- Core of one half of a scrubbing roller on a pool robot; it carries a soft brush sleeve and passes torque from end to end.
- Datum: the tube's axis and mid-length.
- Hub flanges: 175 mm apart, 68 mm across. From each, a plug of 57 mm diameter reaches 14 mm in, with four slots 6.3 to 6.6 mm wide, equally spaced and open to its outside.
- Sleeve: 174 mm long, 60.7 mm free bore, to be stretched on. Two opposite inner keys, 2.3 mm wide, reach in to 29.6 mm radius, in line with two of the slots.
- Torque: up to 8 N m if the other roller runs free.
- Flooded with pool water, turning at 37 rpm.
- Needed: 80,000 a year.

Torque enters at the plugs' slots, so the tube gets four inner ribs, about 6 mm wide at its ends. At 8 N m and 27.5 mm radius they share 290 N, or 73 N each. Over roughly 14 x 2.4 mm of flank that is 2.2 MPa, easy for ABS.

The outside is 62 mm, which stretches the sleeve by 1.3 mm on diameter. Two grooves, 2.4 mm wide and 1.5 mm deep, take its keys. They lie over two of the ribs, since the wall alone would be only 0.7 mm thick there at the ends.

An extruded tube would need cutting and chamfering. Moulding finishes the ends at once: each outer edge tapers over 4 mm to lead the sleeve on. Cores enter from both ends, so the bore narrows by 0.8° toward the middle, and the wall grows from 2.2 to 3.4 mm.

The model, in build123d:

```python
"""Roller tube. Its four ribs are the keys that the hubs drive, and two of them back the grooves for the sleeve's keys."""

import math
from build123d import *

DRAFT = 0.6
TUBE_R = 31
TUBE_BORE_R = 28.8
TUBE_Y = (6, 181)
KEYS, KEY_WIDTH, GROOVE_DEEP, RIB_WIDTH = 4, 2.4, 1.5, 6
Z = Vector(0, 0, 1)


def tan(degrees):
    return math.tan(math.radians(degrees))


def spot(axis, level, u, v):
    """A point of a sketch that lies square to an axis: (y, z) for "x", (x, z) for "y", (x, y) for "z"."""
    return Vector({"x": (level, u, v), "y": (u, level, v), "z": (u, v, level)}[axis])


def outline(axis, level, corners, inset=0.0):
    """A closed wire through corners (u, v) or (u, v, radius), drawn in by inset."""
    flat = [Vector(c[0], c[1]) for c in corners]
    hand = math.copysign(1, sum(a.cross(b).Z for a, b in zip(flat, flat[1:] + flat[:1])))
    runs = []
    for k, here in enumerate(flat):
        come, go = (here - flat[k - 1]).normalized(), (flat[(k + 1) % len(flat)] - here).normalized()
        here = here + Z.cross(come + go) * (hand * inset / (1 + come.dot(go)))
        if len(corners[k]) == 2:
            runs.append([here])
            continue
        radius = max(corners[k][2] - inset * math.copysign(1, hand * come.cross(go).Z), 0.2)
        half = math.acos(come.dot(go)) / 2
        runs.append([here - come * radius * math.tan(half), here + (go - come).normalized() * radius * (1 / math.cos(half) - 1), here + go * radius * math.tan(half)])
    runs = [[spot(axis, level, p.X, p.Y) for p in run] for run in runs]
    edges = []
    for run, after in zip(runs, runs[1:] + runs[:1]):
        edges += [Edge.make_three_point_arc(*run)] if len(run) == 3 else []
        edges.append(Edge.make_line(run[-1], after[0]))
    return Wire(edges)


def box(u0, u1, v0, v1, *radius):
    return [(u0, v0, *radius), (u1, v0, *radius), (u1, v1, *radius), (u0, v1, *radius)]


def slab(axis, start, end, corners, draft=0.0, inset=0.0):
    """An outline extruded along an axis; with draft it narrows toward the end."""
    first = outline(axis, start, corners, inset)
    if not draft:
        return Solid.extrude(Face(first), spot(axis, end - start, 0, 0))
    return Solid.make_loft([first, outline(axis, end, corners, inset + abs(end - start) * tan(draft))], ruled=True)


def turned(profile, at=(0, 0, 0), way=Z):
    """A profile of (radius, height) corners, revolved about the axis through at."""
    return Plane(at, z_dir=way).location * Solid.revolve(Face(outline("y", 0, profile)), 360, Axis.Z)


def peg(at, way, diameter, length, draft=DRAFT):
    """A boss, pin or cored hole that narrows from its root."""
    return turned([(0, 0), (diameter / 2, 0), (diameter / 2 - length * tan(draft), length), (0, length)], at, way)


def spun(shape, count, axis=Axis.Z, first=0):
    return [shape.rotate(axis, first + 360 * k / count) for k in range(count)]


def pair(shape, plane=Plane.YZ):
    return [shape, shape.mirror(plane)]


half = (TUBE_Y[1] - TUBE_Y[0]) / 2
rib = slab("z", 0, half + 1, box(TUBE_BORE_R - 3.4, TUBE_R + 3, -RIB_WIDTH / 2 - 0.8, RIB_WIDTH / 2 + 0.8), 0.53)
room = peg((0, 0, half + 0.5), -Z, 2 * TUBE_BORE_R, half + 0.5, 0.8) - spun(rib, KEYS)
with BuildPart() as tube:
    with BuildSketch():
        Circle(TUBE_R)
        with PolarLocations(TUBE_R, 2, 90):
            Rectangle(2 * GROOVE_DEEP, KEY_WIDTH, mode=Mode.SUBTRACT)
    extrude(amount=half, both=True)
    add(pair(room, Plane.XY) + pair(turned([(TUBE_R - 0.8, half), (TUBE_R + 0.2, half - 5), (TUBE_R + 1, half)]), Plane.XY), mode=Mode.SUBTRACT)

result = tube.part
```
